Students change a rover's instrument from below, between test runs, and this part shuts the opening they reach through.
- The opening in the floor is 126 x 106 mm.
- Round it, on the underside, is a rebate 148.6 x 122.6 mm and 3 mm deep, with 6.3 mm corner radii. The floor behind it is 5 mm of aluminium and can be tapped wherever this part needs it.
- Nothing may hang below the belly, which slides over stones.
- The instrument hangs elsewhere; this part carries only knocks from stones and keeps fine dust out.
- It comes off often, with one hand tool.
- Three a year.

The rebate is 3 mm deep, so a 2.5 mm plate on 0.5 mm washers lies flush with the belly and leaves no edge for a stone to catch. I cut it by laser from 6061, then drill and countersink its holes in a jig.

It measures 148 x 122 mm with 6 mm corners, which leaves 0.3 mm all round. It overlaps the opening by 11 mm on the two short sides and 8 mm on the long ones, so most of the screws go on the wider ledge: three M3 a side, 50 mm apart, at 68.5 mm from the middle. That puts each of these six 5.5 mm from both the plate's edge and the opening's. Each long side has one more at its middle, 56.5 mm from the plate's centre: 3.5 mm from the opening's edge and 4.5 mm from the plate's, which leaves 1.1 mm of plate outside its head. Their heads are countersunk, because anything proud would scrape. Eight screws are slower than a latch, but they leave nothing inside the opening.

Metal to metal, the plate wouldn't keep fine dust out: with six screws, each long side would run 137 mm between them, where a slight bow opens a gap. The two middle screws halve that run to 68.5 mm, and a 1 mm gasket of soft foam, glued round the rim of the inner face, fills what gap is left. Let into the foam round each screw hole is a glued stainless washer 6 mm across and 0.5 mm thick. The screws pull up hard on the washers, which keeps the foam at 0.5 mm and the plate flush. The program draws the bare plate; gasket and washers are glued on afterwards.

CAD program (build123d, mm):

```python
"""Payload hatch."""

from functools import cache
from build123d import *

def both(points):
    """The points and their twins across x = 0."""
    return [q for x, y in points for q in ([(x, y), (-x, y)] if x else [(x, y)])]


def spots(frame, points, z=0):
    """Places on a plane or location, their z looking out of it."""
    frame = frame.location if isinstance(frame, Plane) else frame
    return [frame * Pos(x, y, z) for x, y in points]


def each(frames, places):
    return [frame * place for frame in frames for place in places]


def lifted(places, z):
    return [place * Pos(0, 0, z) for place in places]


HERE, FLIP = Location(), Rot(180, 0, 0)
DOWN = (Align.CENTER, Align.CENTER, Align.MAX)
CLEAR = {2: 2.4, 2.5: 2.9, 3: 3.4, 4: 4.5, 5: 5.5}
SUNK_HEAD = {3: 6.72}  # ISO 10642
FLOOR_SKIN = 3
PAYLOAD_HATCH = (148, 122)
PAYLOAD_HATCH_T = FLOOR_SKIN - 0.5  # the gasket and its washers, glued on and not drawn, fill the rest of the rebate
PAYLOAD_HATCH_BOLTS = both([(68.5, y) for y in (-50, 0, 50)] + [(0, 56.5), (0, -56.5)])


def bore(places, d, depth, above=0):
    with Locations(*lifted(places, above)):
        Cylinder(d / 2, depth + above, align=DOWN, mode=Mode.SUBTRACT)


def countersink(places, d, depth):
    bore(places, CLEAR[d], depth)
    with Locations(*places):
        Cone(CLEAR[d] / 2, SUNK_HEAD[d] / 2, (SUNK_HEAD[d] - CLEAR[d]) / 2, align=DOWN, mode=Mode.SUBTRACT)


def outline(points, radius=0):
    with BuildSketch(mode=Mode.PRIVATE) as sketch:
        area = sum(a[0] * b[1] - a[1] * b[0] for a, b in zip(points, points[1:] + points[:1]))
        Polygon(*(points if area > 0 else points[::-1]), align=None)
        if radius:
            fillet(sketch.vertices(), radius)
    return sketch.sketch


def oblong(x0, y0, x1, y1, radius=0):
    return outline([(x0, y0), (x1, y0), (x1, y1), (x0, y1)], radius)


def centred(at, width, height, radius=0):
    return oblong(at[0] - width / 2, at[1] - height / 2, at[0] + width / 2, at[1] + height / 2, radius)


def prism(sketch, start, end, plane=Plane.XY, mode=Mode.ADD):
    """The sketch, laid on the plane, from one height over it to another."""
    extrude(plane.offset(start) * sketch, end - start, dir=plane.z_dir, mode=mode)


def belly_hatch(size, bolts, thick=FLOOR_SKIN):
    with BuildPart() as hatch:
        prism(centred((0, 0), *size, 6), 0, thick)
        countersink(each(spots(HERE, bolts), [FLIP]), 3, thick)
    return hatch.part


@cache
def make_payload_hatch():
    return belly_hatch(PAYLOAD_HATCH, PAYLOAD_HATCH_BOLTS, PAYLOAD_HATCH_T)


result = make_payload_hatch()
```
